Four of these pieces hold a small deck 28 mm above the top plate of a racing quadcopter, with a 75 g action camera on the deck and the pilot's camera hung beneath it. M2.5 screws enter from both ends, 3.5 mm deep through the plate and 4 mm deep through the deck, and propeller tips sweep past 3.95 mm from the nearest post's axis. In a 3 m fall each post takes about 40 N sideways at the deck; 16,000 a year are needed.

The propeller sets the thickness. With 3.95 mm from axis to blade tip, a round post of 5 mm diameter leaves 1.45 mm. Thicker would be stiffer, but it would eat into that gap.

Held at both ends, the post bends most at its end faces: 40 N × 28 mm / 2 = 560 N mm. The section round the M2.5 thread has 11.5 mm³, so the stress is 49 MPa. Aluminium 6061-T6 yields at about 275 MPa, which leaves room for harder crashes.

It is turned from 5 mm bar, so the outside needs no cutting beyond the 0.3 mm end chamfers. Both ends are drilled 8 mm deep and threaded for 6 mm, so neither screw can bottom before it clamps. The two ends are alike, and the post cannot be fitted the wrong way up.

The model, in build123d:

```python
"""Post."""

import math
from build123d import *

LEAD_IN = 0.3
POST_D, POST_H, POST_THREAD, POST_DRILL = 5, 28, 6, 8


def rounded(corners, plane=Plane.XY):
    """A polygon through (x, y) or (x, y, corner radius)."""
    with BuildSketch(plane) as sketch:
        with BuildLine():
            Polyline([c[:2] for c in corners], close=True)
        make_face()
        for c in corners:
            if len(c) > 2:
                fillet(sketch.vertices().sort_by_distance((c[0], c[1], 0))[0], c[2])
    return sketch.sketch


def turned(corners):
    """The half section of a round piece, from (radius, z) corners."""
    return rounded(corners, Plane.XZ)


r, c, tap, drill = POST_D / 2, LEAD_IN, 2.5 / 2, 2.05 / 2
hole = [(tap, 0), (tap, POST_THREAD), (drill, POST_THREAD), (drill, POST_DRILL), (0, POST_DRILL + drill / math.tan(math.radians(59)))]
with BuildPart() as post:
    revolve(turned([*hole[::-1], (r - c, 0), (r, c), (r, POST_H - c), (r - c, POST_H), *((x, POST_H - z) for x, z in hole)]), Axis.Z)

result = post.part
```
